The batteries and motors of a drone are joined on two round copper plates, one for each pole, stacked in the middle of an aluminium frame plate. This piece holds them there and keeps them apart.

- Supply: 51.8 V nominal, several hundred amperes at the peak.
- Datum: the frame plate's top face and its centre.
- Lower copper plate: underside at 10 mm, 6 mm thick, 0.46 kg; fixing holes at (20, -26), (-20, -26) and (0, 30).
- Upper copper plate: underside at 33 mm, 6 mm thick, 0.22 kg; fixing holes at (15, 1), (-15, 1) and (0, -15). The lower plate has 11 mm openings at these places.
- Both are fixed from above by 3.5 x 13 mm tapping screws.
- The frame plate has M3 threads at (31, -15) and (-31, -15).
- Arm roots begin 84 mm from the centre.
- 80 a year.

It has to insulate, and it needs six posts of two heights in exact places. At 80 a year I print it in PA12: one piece, no tool, and tough enough for tapping screws.

The base is a 3 mm disc of 80 mm diameter, which reaches just past the outermost posts and the two M3 screws. Three posts end at 10 mm and three at 33 mm, so the copper plates are 17 mm apart and the lower one stands 10 mm above the frame. The heads of the M3 screws come nearest to it, at about 5 mm.

The posts are 9 mm thick. The tall ones pass the lower plate's 11 mm openings with 1 mm all round, and it is their plastic, not a screw, that stands in the opening. Each has a 2.7 mm hole, 8.5 mm deep. The screw spends 6 mm of its 13 in the copper and bites with the other 7, so it ends in plastic and can't reach the frame. A 20 mm hole in the middle of the disc saves material.

CAD program (FreeCAD, mm):

```python
"""Bus carrier."""

import FreeCAD as App
import Part
from FreeCAD import Vector

ARM_Z = 776
CLEAR = {3: 3.4, 4: 4.5, 5: 5.5, 6: 6.6}
CLAMP_H = 31
LOWER_TOP = ARM_Z - CLAMP_H
BUS_ZS = (755, 778)
BUS_POSTS = ([(20, -26), (-20, -26), (0, 30)], [(15, 1), (-15, 1), (0, -15)])
POST_D, CARRIER_R, CARRIER_T = 9, 40, 3
CARRIER_SCREWS = [(x, -15) for x in (31, -31)]


def bore(d, depth, top):
    return Part.makeCylinder(d / 2, depth, top - Vector(0, 0, depth))


carrier = Part.makeCylinder(CARRIER_R, CARRIER_T)
pillars, holes = [], []
for posts, z in zip(BUS_POSTS, BUS_ZS):
    for x, y in posts:
        pillars.append(Part.makeCylinder(POST_D / 2, z - LOWER_TOP, Vector(x, y, 0)))
        holes.append(bore(2.7, 8.5, Vector(x, y, z - LOWER_TOP)))
for x, y in CARRIER_SCREWS:
    holes.append(Part.makeCylinder(CLEAR[3] / 2, CARRIER_T + 2, Vector(x, y, -1)))
holes.append(Part.makeCylinder(10, CARRIER_T + 2, Vector(0, 0, -1)))

carrier = carrier.multiFuse(pillars).removeSplitter().cut(holes)

result = carrier
Part.show(result)
```
